- Job: carries the soft palm of a gripper, with its three fingers, on a fixed pedestal, and lets it be taken off.
- Datum: the gripper's axis, at the underside of the palm's skin; z up into the palm, y along the pedestal.
- Palm: flat underside to y ±15, then flanks of 13.5 mm radius. Skin and bonding layer are 1.65 mm thick together. Two openings in the skin, 9 (x) x 6.5 mm, lie at y ±6.5.
- Above the openings, at z 1.65, is a rigid core with an M3 thread over each, 5 mm long.
- The skin must be clamped against the core.
- The palm folds at x ±10; stay within x ±8.
- Pedestal: top at z -7.5; two sockets, 10.3 (x) x 9.3 mm and 13.5 deep, at y ±14.5; an M3 screw enters each from the rear at z -15, through 2.5 mm of wall.
- Load: 12 N along x at z 107.
- Quantity: 10 a year.

All the fingers' load comes down two legs, so their bending decides how the part is made. It is printed solid in ASA, lying on its rear side, and the layers run along the legs.

Each leg is 10 x 9 mm and 13 mm long. Its weakest place is at the screw's insert, where a 4 mm hole leaves 5 mm of the width whole: 12 N x 122 mm / 2 legs / 83 mm³ = 9 MPa, well within ASA's strength. The inserts are in the rear faces, so the screws pull the legs against the pedestal's rear wall.

The top is a cradle, 10 mm wide and 47 mm long, that follows the palm's underside and the start of its flanks. Two pads pass through the skin's openings and bear on the core. They stand 1.45 mm above the cradle, 0.2 mm less than the layers measure. So the screws squeeze the skin by a set amount and then tighten hard on plastic. Counterbores leave 3 mm under the heads, and an M3 x 8 fills the core's thread.

CAD program (CadQuery, mm):

```python
"""Palm seat. The origin is on the gripper's axis, 54.5 mm (PALM_Z) below the brief's datum; z is up, and +x is the rear."""

from math import cos, radians, sin
import cadquery as cq

FIT = 0.3  # play between printed pieces
BOND = 0.15  # bond line between silicone pieces
LEAD = 0.5  # lead-in chamfers
PEDESTAL_Z = 47
SEAT = (10, 47)
SEAT_LEG, SEAT_LEG_Y = (9, 13), 14.5  # width, length
LEG_SCREW_Z = 39.5
SEAT_SCREW_Y, SEAT_PAD, SEAT_NIP = 6.5, (9, 6.5), 0.2  # the seat squeezes the skin and its cloth by SEAT_NIP
SEAT_GRIP = 3
PALM_ROWS = [(-21.5, 24, 15.5, 1.5), (-11, 25.5, 14, 2.5), (0, 28.5, 13.5, 3.5), (11, 32, 14.5, 3), (21.5, 36, 17, 2)]
PALM_Z, RIDGE_ANGLE = 54.5, 78
FABRIC_T = 0.3
PALM_LAYER = 0.6  # thinner layers don't fill a mould of this size
PALM_SKIN = 2 * PALM_LAYER + FABRIC_T
PALM_AIR_Z = 68.5
M3_HOLE = 3.4
M3_HEAD = 6
INSERT_HOLE_L = 6
INSERT = (3, 4, 5)
UP = (True, True, False)
SIDES = (1, -1)
CORE_Z = PALM_Z + PALM_SKIN + BOND


def palm_section(row, inset=0.0):
    """The palm across its length: a flat bottom, two round flanks, and a saddle between their ridges."""
    at, half, flank, saddle = row
    y, z, r = half - flank, PALM_Z + flank, flank - inset
    ridge_y, ridge_z = y + r * cos(radians(RIDGE_ANGLE)), z + r * sin(radians(RIDGE_ANGLE))
    return (
        cq.Workplane("YZ", origin=(at, 0, 0))
        .moveTo(-y, z - r)
        .lineTo(y, z - r)
        .threePointArc((y + r, z), (ridge_y, ridge_z))
        .threePointArc((0, ridge_z - saddle), (-ridge_y, ridge_z))
        .threePointArc((-y - r, z), (-y, z - r))
        .close()
        .val()
    )


def palm_form(inset):
    return cq.Workplane(obj=cq.Solid.makeLoft([palm_section(row, inset) for row in PALM_ROWS]))


wide, long = SEAT_LEG
screw_places = [(0, s * SEAT_SCREW_Y) for s in SIDES]

legs = (
    cq.Workplane("XY", origin=(0, 0, PEDESTAL_Z - long))
    .pushPoints([(0, s * SEAT_LEG_Y) for s in SIDES])
    .box(SEAT[0], wide, long, centered=UP)
    .edges("<Z")
    .chamfer(2 * LEAD)
)
pads = (
    cq.Workplane("XY", origin=(0, 0, PALM_Z))
    .pushPoints(screw_places)
    .slot2D(*SEAT_PAD)
    .extrude(CORE_Z - PALM_Z)
)
seat = (
    cq.Workplane("XY", origin=(0, 0, PEDESTAL_Z))
    .box(*SEAT, PALM_AIR_Z - PEDESTAL_Z, centered=UP)
    .union(legs)
    .cut(palm_form(SEAT_NIP))
    .union(pads)
)

# screws from below
seat = (
    seat.copyWorkplane(cq.Workplane(cq.Plane((0, 0, PEDESTAL_Z), (1, 0, 0), (0, 0, -1))))
    .pushPoints([(x, -y) for x, y in screw_places])
    .cboreHole(M3_HOLE, M3_HEAD, CORE_Z - SEAT_GRIP - PEDESTAL_Z, CORE_Z - PEDESTAL_Z)
)

# inserts in the legs, from the rear
seat = (
    seat.copyWorkplane(cq.Workplane("YZ", origin=(SEAT[0] / 2, 0, LEG_SCREW_Z)))
    .pushPoints([(s * SEAT_LEG_Y, 0) for s in SIDES])
    .cskHole(INSERT[1], INSERT[1] + 2 * FIT, 90, INSERT_HOLE_L)
)

result = seat
```
